Background: a camera arm pivots in a fork and is held by friction. An M8 screw squeezes two disc springs, and this part passes their force to a friction washer on the arm.

Requirements:
- Sit in a window through one cheek of the fork, 28 × 22 mm with 6.5 mm corner radii, and slide there along the screw.
- Not turn with the arm. Total friction is 6 N m, half of it on this side.
- Take 1 kN from springs of 16 mm outside and 8.2 mm inside diameter, and press on a washer of 26 mm.
- From the washer's face to the outside of the cheek there are 9.5 mm. The screw's head (5 mm) and both springs (1 mm each when squeezed) must fit in there too.
- Resist disinfectant.
- Production: 200 a year.

The stack settles the thickness: 9.5 − 5 − 2 × 1 = 2.5 mm, which puts the screw's head level with the cheek. That is a stock sheet, so the pad is laser-cut from 304 stainless steel, which needs no coating against disinfectant.

Its outline is the window's, 0.2 mm smaller each way. It slides freely but can turn only slightly before its straight sides meet the window. Holding 3 N m over roughly 15 mm of straight side puts about 200 N on the edges, which is little for steel.

A round pad would need a pin or key to stop it turning; the oblong shape does that by itself. The 8.2 mm hole clears the M8 screw.

The part in build123d (millimetres):

```python
"""Pressure pad."""

import math
from collections import namedtuple
from functools import cache
from build123d import *

PITCH = {2.5: 0.45, 3: 0.5, 4: 0.7, 5: 0.8, 6: 1, 8: 1.25, 10: 1.5, 12: 1.75}
Z = Vector(0, 0, 1)


def spot(place, *point):
    """A point of a frame, in the frame's parent."""
    return (place * Pos(Vector(*point))).position


def heading(place, *way):
    return spot(place, *way) - place.position


class Bore(namedtuple("Bore", "at way d depth kind pitch", defaults=("through", None))):
    """A hole from at, along way. kind: through, blind, flat (a counterbore), sunk (countersunk to twice its size), ream, ream blind, tap, tap blind."""

    def within(self, place):
        return self._replace(at=spot(place, self.at), way=heading(place, self.way))

    @property
    def lead(self):
        return self.pitch or PITCH[self.d]

    @property
    def drill(self):
        """Diameter and full depth of the drill that opens it."""
        if self.kind.startswith("tap"):
            return round(self.d - self.lead + 0.001, 2 if self.d < 3.5 else 1), self.depth + (2.5 * self.lead if "blind" in self.kind else 0)
        if self.kind.startswith("ream"):
            return round(self.d - (0.2 if self.d < 13 else 0.5), 1), self.depth + (1 if "blind" in self.kind else 0)
        return self.d, self.depth


def bores(points, way, d, depth, kind="through", pitch=None):
    return [Bore(Vector(p), Vector(way), d, depth, kind, pitch) for p in points]


def drilled(holes):
    """Cuts the holes from the part that is being built."""
    tools = []
    for hole in holes:
        d, depth = hole.drill
        mouth = [(hole.d + 0.01, -0.01), (hole.d / 2, hole.d / 2)] if hole.kind == "sunk" else [(hole.d / 2, -0.01)]
        line = [(0, -0.01), *mouth, (hole.d / 2, hole.depth)]
        if "blind" in hole.kind:
            line += [(d / 2, hole.depth), (d / 2, depth)] * (d < hole.d) + [(0, depth + 0.3 * d)]
        else:
            line += [(0, hole.depth)]
        tools.append(Plane(hole.at, z_dir=hole.way).location * spun(line))
    add(tools, mode=Mode.SUBTRACT)


def broken(profile):
    """A profile (r, z[, chamfer]) with its chamfers drawn out."""
    out = []
    for before, here, after in zip(profile[-1:] + profile, profile, profile[1:] + profile[:1]):
        if len(here) == 2:
            out.append(tuple(here))
            continue
        for other in (before, after):
            step = here[2] / math.dist(here[:2], other[:2])
            out.append((here[0] + (other[0] - here[0]) * step, here[1] + (other[1] - here[1]) * step))
    return out


def half_section(profile):
    return Face(Wire.make_polygon([(r, 0, z) for r, z in broken(profile)]))


def spun(profile):
    return Solid.revolve(half_section(profile), 360, Axis.Z)


def rounded_outline(points):
    """A face through corners (x, y, radius)."""
    with BuildSketch(mode=Mode.PRIVATE) as sketch:
        add(Face(Wire.make_polygon([p[:2] for p in points])))
        for x, y, r in points:
            if r:
                fillet(sketch.vertices().sort_by_distance((x, y, 0))[0], r)
    face = sketch.sketch.face()
    return face if face.normal_at().Z > 0 else -face


def oblong(w, h, r, x=0, y=0):
    return rounded_outline([(x + a * w / 2, y + b * h / 2, r) for a, b in ((-1, -1), (1, -1), (1, 1), (-1, 1))])


def prism(face, z0, z1):
    return Solid.extrude(face.moved(Pos(0, 0, z0)), Vector(0, 0, z1 - z0))


def plate(outline, thickness, holes=(), windows=()):
    with BuildPart() as part:
        extrude(outline, thickness, dir=Z)
        if windows:
            add([prism(window, -1, thickness + 1) for window in windows], mode=Mode.SUBTRACT)
        if holes:
            drilled(holes)
    return part.part


PRESSURE_PAD = (28, 22, 2.5)
PAD_PLAY = 0.2


def pad_outline(play=0.0):
    return oblong(PRESSURE_PAD[0] - play, PRESSURE_PAD[1] - play, 6.5)


def pad_holes():
    return bores([(0, 0, PRESSURE_PAD[2])], -Z, 8.2, PRESSURE_PAD[2])


@cache
def make_pressure_pad():
    """It slides in a window of one cheek, and can't turn there."""
    return plate(pad_outline(PAD_PLAY), PRESSURE_PAD[2], pad_holes())


result = make_pressure_pad()
```
